A hinge bracket hangs on the rear cross member of a conveyor stand, a tube 30 mm deep and 40 mm high. Design the bracket's top piece, which hooks over the tube. Datum is the tube's top rear edge.

The rest of the bracket is welded beneath this piece: two side plates, 43.4 mm over their outsides, which reach from the tube's back to 19 mm behind it, or 60 mm at their foot, where the prop hinges, and end 0.7 mm above its top. A small jaw reaches 10 mm forward under the tube. A 35 mm square prop hinges 48 mm behind and 85 mm below the datum and loads the bracket with 410 N. The prop must be stopped just past upright. The bracket slides along the tube for fitting and then needs locking. 600 a year.

A sawn length of sharp-cornered angle, 60 x 40 x 4 mm in S235, makes the hook without bending. It is 40 mm wide along the tube.

The 60 mm leg lies on top. It starts 34.7 mm ahead of the datum, which leaves 0.7 mm of sliding play in front of the tube, and ends 25.3 mm behind it. That reaches past the top of the side plates and leaves a lip of 6.3 mm. The prop's face meets this lip about 3 degrees past upright. The other leg reaches 35 mm down the tube's front, so the bracket can't swing off.

An M5 thread 11 mm ahead of the datum takes a set screw. It pulls the jaw up against the tube's underside. The 4 mm leg gives it five turns, enough for a screw that only keeps the bracket's place. The thread is tapped after welding and masked from the powder coat.

CAD program (CadQuery, mm):

```python
"""Hook."""

import cadquery as cq

M5 = 5
RAIL_W = 30
ANGLE_T = 4
HOOK_PLAY = 0.7  # the bracket slides along the rear member until its screw is tight
HOOK_L, HOOK_H, HOOK_W = 60, 40, 40
HOOK_X, HOOK_TOP = -RAIL_W - HOOK_PLAY - ANGLE_T, HOOK_PLAY + ANGLE_T  # from the rear member's back and top
LOCK_X = -11

hook = (
    cq.Workplane("XZ", origin=(HOOK_X, 0, HOOK_TOP))
    .polyline([
        (0, 0),
        (HOOK_L, 0),
        (HOOK_L, -ANGLE_T),
        (ANGLE_T, -ANGLE_T),
        (ANGLE_T, -HOOK_H),
        (0, -HOOK_H),
    ])
    .close()
    .extrude(HOOK_W / 2, both=True)
    .faces(">Z")
    .workplane(origin=(LOCK_X, 0, HOOK_TOP))
    .hole(M5, 2 * ANGLE_T)
)

result = hook
```
